We need a stiffener across the robot's hull, where the two track frames push on its side walls; 60 a year. Heights are from the floor's upper face, widths from the centreline.
- Side walls: 4 mm steel, inner faces at ±256. Outside each is a welded pad 25 thick and 60 long, from 34 to 212 high, centred on your station.
- Load: on a 3 g bump each pad takes 3.8 kN upward, acting 95 outside the wall.
- A motor runs past on each side: axis at ±175 and 156 high, an octagon 130 across, whose upright and level flats are 46 long.
- The battery's underside is 23.5 up, over ±90.
- Cable ledges on the walls start 481 up.
- The hull's weld seams run along both bottom corners, and water on the floor must be able to pass. The hull is painted after welding.

The pads try to roll the side walls inward, so the walls need a rib from the floor to the cable ledge, and the two ribs need tying across the floor. One U-shaped plate does both. I take 6 mm S355, laser-cut and welded in: the outline costs little extra to cut.

The inner edge follows the motors with at least 3.5 mm of air. That leaves a neck only 12 wide beside each motor, from 131 to 181 high. I accept it there because the 25 mm pad backs the wall over that height. Above the neck the rib widens to 30, then tapers to 16 at its top. Under the battery the cross-piece is 19 deep, which leaves 4.5 mm; the floor acts as its lower flange. Both bottom corners are cut off by 10 mm for the seams, and let water through. The inner corners at the neck are rounded to 10 or more.

The part in build123d (millimetres):

```python
"""Front cross frame. x runs across the hull from its centreline, and y up from the ground: the floor's upper face, from which the brief measures, lies at y = 209."""

from build123d import *

HULL_Y = 260
SIDE_T = 4
PAN_T = 4
INSIDE_Y = HULL_Y - SIDE_T
FLOOR_Z = 205
CROSS_T = 6
SNIPE = 10
FRONT_CROSS_LINE = [(240, 690), (226, 520), (226, 408, 20), (244, 390, 10), (244, 340, 10), (200, 296), (100, 228, 40)]  # across, up: round the motor and under the battery


def outline(points):
    """A polygon. A third number rounds that corner."""
    area = sum(a[0] * b[1] - a[1] * b[0] for a, b in zip(points, points[1:] + points[:1]))
    with BuildSketch() as sketch:
        Polygon(*[p[:2] for p in (points if area > 0 else points[::-1])], align=None)
        for x, y, radius in (p for p in points if len(p) == 3):
            fillet(sketch.vertices().sort_by_distance((x, y, 0))[0], radius)
    return sketch.sketch


line = FRONT_CROSS_LINE

floor = FLOOR_Z + PAN_T
half = [(INSIDE_Y - SNIPE, floor), (INSIDE_Y, floor + SNIPE), (INSIDE_Y, line[0][1]), *line]
with BuildPart() as frame:
    extrude(outline(half + [(-y, *rest) for y, *rest in half[::-1]]), CROSS_T / 2, both=True)

result = frame.part
```
